Three motor leads, each 2.4 mm across, leave the stator through a milled slot in an aluminium wall. Its edges are sharp and the motor vibrates, so the leads need lasting protection there.

- Slot: 16 × 8 mm with round ends; the leads pass side by side, 4 mm apart, the middle one at the slot's centre
- Wall: measured inward from its flat outer face, 5.2 to 6.0 mm thick where the leads run
- On the outer face, an earth terminal lies 2.7 mm beyond one end of the slot, and a box wall 2.5 mm beyond one long side
- Wall temperature: about 80 °C
- Fitted from outside, before the leads are soldered; it must not drop into the motor
- 20,000 a year

NBR stands the 80 °C and is soft against the lead insulation. The grommet is moulded in one piece, parted at the top of its lip.

Its sleeve fills the 16 × 8 mm slot and has a 0.8 mm wall. That leaves a way of about 14 × 6 mm. The outer leads lie 4 mm either side of the middle one, so the three span 10.4 mm and pass freely.

The sleeve reaches 6 mm into the wall, at least to the inner edge wherever a lead runs. A draft of 1° inside and out lets it leave the mould and starts it easily in the slot.

A lip 1 mm thick and 1 mm wide rests on the outer face and stops the grommet from falling through. The tapered sleeve would let it work outward as the motor vibrates, so the grommet is glued to the wall. It leaves 1.7 mm to the earth terminal and 1.5 mm to the box wall.

CAD program (FreeCAD, mm):

```python
"""Lead grommet. Keeps the phase leads off the milled edges of their slot; z = 0 is the wall's outer face, and the sleeve runs down from it."""

import math

import FreeCAD as App
import Part
from FreeCAD import Vector

DRAFT_CORE = 1
LEAD_SLOT = (-4.5, 99.5, 16, 8)  # place in the motor (two figures, not used here), then length and width of the phase leads' way
GROMMET_WALL, GROMMET_L, GROMMET_LIP = 0.8, 6, 1  # lines that way


def slot_wire(length, width, z):
    """Slot outline along y, centred on the z axis."""
    r = width / 2
    y = length / 2 - r
    return Part.Wire([
        Part.LineSegment(Vector(r, -y, z), Vector(r, y, z)).toShape(),
        Part.Arc(Vector(r, y, z), Vector(0, y + r, z), Vector(-r, y, z)).toShape(),
        Part.LineSegment(Vector(-r, y, z), Vector(-r, -y, z)).toShape(),
        Part.Arc(Vector(-r, -y, z), Vector(0, -y - r, z), Vector(r, -y, z)).toShape(),
    ])


def drafted_slot(length, width, z, depth):
    """Solid slot from z down, narrowing by the draft."""
    d = 2 * depth * math.tan(math.radians(DRAFT_CORE))
    top = slot_wire(length, width, z)
    bottom = slot_wire(length - d, width - d, z - depth)
    return Part.makeLoft([top, bottom], True, True)


def grommet_way():
    return drafted_slot(LEAD_SLOT[2] - 2 * GROMMET_WALL, LEAD_SLOT[3] - 2 * GROMMET_WALL,
                        GROMMET_LIP, GROMMET_LIP + GROMMET_L)


lip = Part.Face(slot_wire(LEAD_SLOT[2] + 2 * GROMMET_LIP, LEAD_SLOT[3] + 2 * GROMMET_LIP, 0))
grommet = lip.extrude(Vector(0, 0, GROMMET_LIP))
grommet = grommet.fuse(drafted_slot(*LEAD_SLOT[2:], 0, GROMMET_L)).removeSplitter()
grommet = grommet.cut(grommet_way())

result = grommet
Part.show(result)
```
